The battery of our robot vacuum cleaner must not rattle in its bay. Please design the piece that takes up the space above it.

The pack weighs 200 g and rests on the bay's door. It is 70 mm long, 37 wide and 37 high, and its long edges are rounded to 9.2 mm, so the flat on top is 70 × 18.6 mm. The bay's plastic roof is 39.2 mm above the door, which leaves 2.2 mm over the pack. The roof is about 80 × 37 mm. A socket comes through it, starting about 38 mm from the pack's middle toward one end; keep clear of that.

The pack is fitted from below, with the robot upside down or on its side, and may be replaced once or twice. The room is dry. We need 300,000 a year.

The gap is 2.2 mm, and it varies with the pack and two mouldings. A soft piece that is thicker than the gap takes up that variation; a rigid one would either rattle or keep the door from closing.

I use 3 mm foam sheet. The pack squeezes it by 0.8 mm, about a quarter, so it still presses when the gap is somewhat larger.

The piece is 56 × 16 mm. That lies within the 70 × 18.6 mm flat of the pack, so the whole face bears and none of it hangs over the rounded edges. Its end is 28 mm from the pack's middle, about 10 mm short of the socket.

It is glued to the roof, and stays there when the pack is changed. A steel-rule die cuts it from sheet in one stroke. The corners are rounded to 2 mm.

The model, in CadQuery:

```python
"""Battery cushion, before it is squeezed. The origin lies over the pack's middle; z = 0 is the face that bears on the pack, and the top is glued to the roof."""

import cadquery as cq

CUSHION_T = 3

result = (
    cq.Workplane("XY")
    .rect(56, 16)
    .extrude(CUSHION_T)
    .edges("|Z")
    .fillet(2)
)
```
